This part insulates the rear end of a stator, shapes the coils wound over it and holds their terminals. Datum: the stack's rear face, z outward.

The stator has eight poles, 5.5 mm wide, with slots from 20.5 mm radius out to an eight-sided yoke, which is 26.6 mm from axis to flat at the poles and 28.7 mm at its corners, midway between them. Slot liners of 0.25 mm film stand 0.6 mm out of the stack. Each coil's turns rise to z = 6.0 in 0.9 mm wire, wound by needle under tension.

Sixteen tinned pins, 1 mm thick and 10 mm long, end at z = 9.8. They stand in pairs 3.4 mm apart, at 26.3 mm radius, midway between poles. Wire must reach each pin from inside.

An eight-sided circuit board, 1.6 mm thick, rests at z = 7.4 over the pins and may go on in one position only; it has a 4.4 mm notch at one flat. Around everything is an eight-sided aluminium room, 27.35 mm from axis to flat at z = 0, narrowing by 2° a side.

Copper may reach 120 °C. 6,000 a year, from a mould without slides.

Wire tension, heat and sixteen fixed pins point to one moulding in glass-filled nylon, PA6-GF30, with the pins moulded in.

Each pole gets a saddle 5.4 mm wide and 1.2 mm thick, with 0.45 mm chamfers where the wire turns. An inner lip rises to 6.2 mm, just above the highest turn. An eight-sided fence, 1.1 mm thick, holds the coils on the outside and keeps 0.2 to 0.4 mm from the aluminium room. It ends at 7.4 mm and carries the board.

The pins stand in blocks between the poles, 3.4 mm high, which grip them over 3.6 mm. Above the blocks the fence is open by about 8 mm, so the wire reaches its pin. Under each block a 2.4 mm tongue enters the slot inside its liner and locates the part before winding.

One 4 mm key on the fence rises through the board's notch and fixes its position. The tall walls are drafted along the axis, so a plain two-plate mould releases the part.

The model, in build123d:

```python
"""Terminal insulator. Its blocks are moulded round the pins that the coils are tied to."""

from math import cos, radians, sin
from build123d import *

DRAFT = 1  # only where no other angle is given; fence, lips and blocks have RIB_DRAFT
CORE_DRAFT = 3  # walls that shrink onto the die
BREAK = 0.3  # lead-in chamfers


def turned(at, angle):
    return at[0] * cos(radians(angle)) - at[1] * sin(radians(angle)), at[0] * sin(radians(angle)) + at[1] * cos(radians(angle))


POLES = 8
HALF_POLE = 180 / POLES
POLE_W = 5.5
SHOE_R = 20.5  # back of the pole shoes
YOKE_R = 26.6  # bottom of the slots
LINER_T = 0.25
LINER_PLAY = 0.02
CUFF = 0.6
RIB_DRAFT = 0.5
SADDLE_W, SADDLE_T, SADDLE_EDGE = POLE_W - 0.1, 1.2, 0.45
FENCE_R = 26.95
FENCE_T = 1.1
REAR_FENCE_H = 7.4
LIP_R, LIP_T, LIP_H = 20.55, 1, 6.2
CORNER_W, CORNER_FROM, CORNER_H, TONGUE_L, TONGUE_PLAY = 5.8, 25, 3.4, 2.4, 0.05  # the block in each corner of the fence
TERMINAL_D, TERMINAL_L, TERMINAL_DEPTH, TERMINAL_PITCH, TERMINAL_R = 1, 10, 3.6, 3.4, 26.3
TERMINAL_Z = CORNER_H - TERMINAL_DEPTH
TERMINAL_ROOM = 7.8
KEY_W = 4
BOARD_T = 1.6


def flat(z):
    return Plane.XY.offset(z)


def octagon(reach, corner, side=None):
    """Eight flats at reach from the axis; the two upright ones at side, if it is given."""
    side, across = side or reach, reach * 2**0.5
    quarter = [(side, across - side), (across - reach, reach)]
    half = quarter + [(-x, y) for x, y in quarter[::-1]]
    with BuildSketch() as sketch:
        Polygon(*half, *[(-x, -y) for x, y in half], align=None)
        fillet(sketch.vertices(), corner)
    return sketch.sketch


def slab(length, width, corner, at=(0, 0)):
    with BuildSketch() as sketch:
        with Locations(at):
            RectangleRounded(length, width, corner)
    return sketch.sketch


def drafted(sketch, start, end, angle=DRAFT):
    """A prism that has the sketch's size at z = start and narrows toward z = end."""
    with BuildPart() as prisms:
        for outline in sketch.faces():
            with BuildPart() as prism:
                extrude(flat(start) * outline, amount=end - start, dir=(0, 0, 1))
                draft([face for face in prism.faces() if abs(face.normal_at().Z) < 0.5], Plane((0, 0, start), z_dir=(0, 0, end - start)), angle)
    return prisms.part


UP = (Align.CENTER, Align.CENTER, Align.MIN)


def slot_corners(inset=0):
    """A winding slot about +y: the shoes' backs, two pole flanks and two flats of the yoke."""
    x, a = POLE_W / 2 + inset, radians(HALF_POLE)
    flank = [turned((x, (SHOE_R + inset - x * sin(a)) / cos(a)), HALF_POLE), turned((x, YOKE_R - inset), HALF_POLE)]
    return [(-u, v) for u, v in flank] + [(0, (YOKE_R - inset) / cos(a))] + flank[::-1]


def slot_outline(inset, corner):
    with BuildSketch() as sketch:
        Polygon(*slot_corners(inset), align=None)
        fillet(sketch.vertices(), corner)
    return sketch.sketch


POLE_ANGLES = [k * 360 / POLES for k in range(POLES)]


def fence(height):
    with BuildPart() as wall:
        add(drafted(octagon(FENCE_R, 2.2), CUFF, height, RIB_DRAFT))
        add(drafted(octagon(FENCE_R - FENCE_T, 1.2), CUFF, height, -RIB_DRAFT), mode=Mode.SUBTRACT)
    return wall.part


def insulator(height):
    """A saddle and a lip on each pole, a fence round the coils, and a block in each corner whose tongue stands in the slot. z = 0 is the stack's face."""
    lip = drafted(slab(SADDLE_W - 0.1, LIP_T, 0.3, (0, LIP_R)), CUFF, LIP_H, RIB_DRAFT)
    block = slab(CORNER_W, 10, 0.5, (0, CORNER_FROM + 5))
    corner = drafted(block & slot_outline(-0.1, 3), CUFF, CORNER_H, RIB_DRAFT)
    tongue = drafted(block & slot_outline(LINER_PLAY + LINER_T + TONGUE_PLAY, 1.5), CUFF, -TONGUE_L, CORE_DRAFT)
    with BuildPart() as saddle:
        with BuildSketch(Plane.XZ.offset(-LIP_R)) as outline:
            Rectangle(SADDLE_W, SADDLE_T, align=(Align.CENTER, Align.MIN))
            chamfer(outline.vertices().group_by(Axis.Y)[-1], SADDLE_EDGE)
        extrude(amount=FENCE_R - 0.2 - LIP_R, dir=(0, 1, 0))
    with BuildPart() as spool:
        add(fence(height))
        with PolarLocations(0, POLES):
            add(saddle.part)
            add(lip)
        with PolarLocations(0, POLES, HALF_POLE):
            add(corner)
            add(tongue)
    return spool.part


START_PIN, FINISH_PIN = [turned((side * TERMINAL_PITCH / 2, TERMINAL_R), side * HALF_POLE) for side in (1, -1)]
TERMINALS = [turned(pin, pole) for pole in POLE_ANGLES for pin in (START_PIN, FINISH_PIN)]


def terminal_spool():
    """The rear insulator: its fence is open at the corner blocks, and carries and keys the coil board."""
    gap = drafted(slab(TERMINAL_ROOM + 0.4, 8, 0.5, (0, TERMINAL_R + 1)), REAR_FENCE_H, CORNER_H, CORE_DRAFT)
    key = fence(REAR_FENCE_H + BOARD_T) & drafted(slab(KEY_W, 4, 0.5, (0, FENCE_R)), REAR_FENCE_H, REAR_FENCE_H + BOARD_T, RIB_DRAFT)
    with BuildPart() as spool:
        add(insulator(REAR_FENCE_H))
        with PolarLocations(0, POLES, HALF_POLE):
            add(gap, mode=Mode.SUBTRACT)
        add(key)
    return spool.part


def make_terminal_pin():
    with BuildPart() as pin:
        Cylinder(TERMINAL_D / 2, TERMINAL_L, align=UP)
        chamfer(pin.edges().filter_by(GeomType.CIRCLE), BREAK)
    return pin.part


def terminal_pins():
    pin = make_terminal_pin()
    with BuildPart() as pins:
        with Locations(*[(x, y, TERMINAL_Z) for x, y in TERMINALS]):
            add(pin)
    return pins.part


with BuildPart() as spool:
    add(terminal_spool())
    add(terminal_pins(), mode=Mode.SUBTRACT)

result = spool.part
```
